Design the floating block of a series-elastic knee drive. It slides on a vertical 8 mm guide rod, in a bush 10 across outside, between two springs. Datum: rod axis and the block's lower spring seat, in mm.

The upper spring is 19.5 across and pushes down from 12 above the datum. The lower one, 15.6 across, pushes up at the datum itself. Two tie rods, 4 thick, run at 15.9 either side and pivot 14.5 below the datum, on steel trunnions 8 across where they are held. Together they pull 2.7 kN.

Stop pins, 4 across, end the travel. Two come from above at 11.5 either side and 4 behind the rod, and two from below at 11.5 either side in line with it. The lower pair should meet metal 21.5 below the datum. A tube's surface lies 12 in front of the rod axis. We build three a year.

The lower spring and the tie-rod pivots want the same height. The answer is a fork upside down: a 12 mm bridge on the guide bush, with an ear either side of the spring. The gap of 17 leaves 0.7 each side of it.

Each ear is 7.3 thick and ends at 15.8, just short of its tie rod. A trunnion carries 1.35 kN on one side only, 5.75 mm from the ear's middle. Direct load and tilt together press on the hole at about 23 + 109 = 132 MPa, which 7075 bears. The ears end in a radius of 7, which leaves 3 round the trunnion and puts their tips at the lower pins' level.

The top is 20 deep, to seat the whole upper spring and still clear the tube by 2. The block is milled. Both trunnion seats are reamed in line from one side, so that the two rods share the load.

The part in build123d (millimetres):

```python
"""Slider."""

from math import acos, atan2, cos, hypot, pi, sin
from build123d import *

TRUNNION_SEAT = 7.97
BLOCK_CORE = 15.8
BUSH_D = 10
SLIDER_T = 12
SLIDER_DROP = 14.5
SLIDER_EAR = 8.5
SLIDER_W = 14
SLIDER_TOP_W = 20
X, Y, Z = Vector(1, 0, 0), Vector(0, 1, 0), Vector(0, 0, 1)


def side(x):
    return Plane.YZ.offset(x)


def level(z):
    return Plane.XY.offset(z)


def facing(point, out):
    """The place of a part whose own z looks along out."""
    return Plane(origin=point, x_dir=Y if abs(out.X) > 0.9 else (X - out * out.X).normalized(), z_dir=out).location


def wrap(circles):
    """The outline of a band drawn counter-clockwise round circles (u, v, r); it passes a negative radius as a hollow."""
    spans = []
    for (u0, v0, r0), (u1, v1, r1) in zip(circles, circles[1:] + circles[:1]):
        out = atan2(v1 - v0, u1 - u0) - acos((r0 - r1) / hypot(u1 - u0, v1 - v0))
        spans.append((out, (u0 + r0 * cos(out), v0 + r0 * sin(out)), (u1 + r1 * cos(out), v1 + r1 * sin(out))))
    with BuildSketch(mode=Mode.PRIVATE) as sketch:
        with BuildLine():
            for (u, v, r), (before, _, start), (after, end, onward) in zip(circles, spans[-1:] + spans, spans):
                turn = (after - before) % (2 * pi) if r > 0 else -((before - after) % (2 * pi))
                if r and 1e-6 < abs(turn) < 2 * pi - 1e-6:
                    ThreePointArc(start, (u + r * cos(before + turn / 2), v + r * sin(before + turn / 2)), end)
                Line(end, onward)
        make_face()
    return sketch.sketch


def corners(points):
    """A counter-clockwise polygon of (u, v, corner radius)."""
    circles = []
    for a, b, c in zip(points[-1:] + points, points, points[1:] + points[:1]):
        come, go = atan2(b[1] - a[1], b[0] - a[0]), atan2(c[1] - b[1], c[0] - b[0])
        turn = (go - come + pi) % (2 * pi) - pi
        r, inward = b[2] if turn > 0 else -b[2], come + turn / 2 + pi / 2
        circles.append((b[0] + r / cos(turn / 2) * cos(inward), b[1] + r / cos(turn / 2) * sin(inward), r))
    return wrap(circles)


def block(u0, u1, v0, v1, r=0):
    return corners([(u0, v0, r), (u1, v0, r), (u1, v1, r), (u0, v1, r)])


def plate(outline, plane, thickness, mode=Mode.ADD):
    extrude(plane * outline, amount=abs(thickness), dir=plane.z_dir * (1 if thickness > 0 else -1), mode=mode)


def spun(profile):
    """The solid of a half section of (radius, z), turned about z."""
    with BuildPart(mode=Mode.PRIVATE) as part:
        with BuildSketch(Plane.XZ):
            Polygon(*[p for p, q in zip(profile, profile[1:] + profile[:1]) if p != q], align=None)
        revolve(axis=Axis.Z)
    return part.part


def holes(points, out, *steps, lead=0, far=0):
    """Holes from the face that looks along out; steps as (diameter, depth); lead and far chamfer the two mouths."""
    line = [(d / 2, -z) for (d, depth), (_, start) in zip(steps, ((0, 0), *steps)) for z in (start, depth)]
    (r0, _), (r1, z1) = line[0], line[-1]
    tool = spun([(0, 0), (r0 + lead, 0), (r0, -lead), *line[1:-1], (r1, z1 + far), (r1 + far, z1), (0, z1)])
    with Locations(*[facing(p, out) for p in points]):
        add(tool, mode=Mode.SUBTRACT)


half = SLIDER_TOP_W / 2
with BuildPart() as part:
    plate(wrap([(0, -SLIDER_DROP, SLIDER_W / 2), (half, SLIDER_T, 0), (-half, SLIDER_T, 0)]), side(-BLOCK_CORE), 2 * BLOCK_CORE)
    plate(block(-SLIDER_EAR, SLIDER_EAR, -SLIDER_W, SLIDER_W), level(0), -2 * SLIDER_DROP, Mode.SUBTRACT)
    holes([(0, 0, 0)], -Z, (BUSH_D, SLIDER_T), lead=0.3)
    holes([(BLOCK_CORE, 0, -SLIDER_DROP)], X, (TRUNNION_SEAT, 2 * BLOCK_CORE), lead=0.3, far=0.3)

result = part.part
```
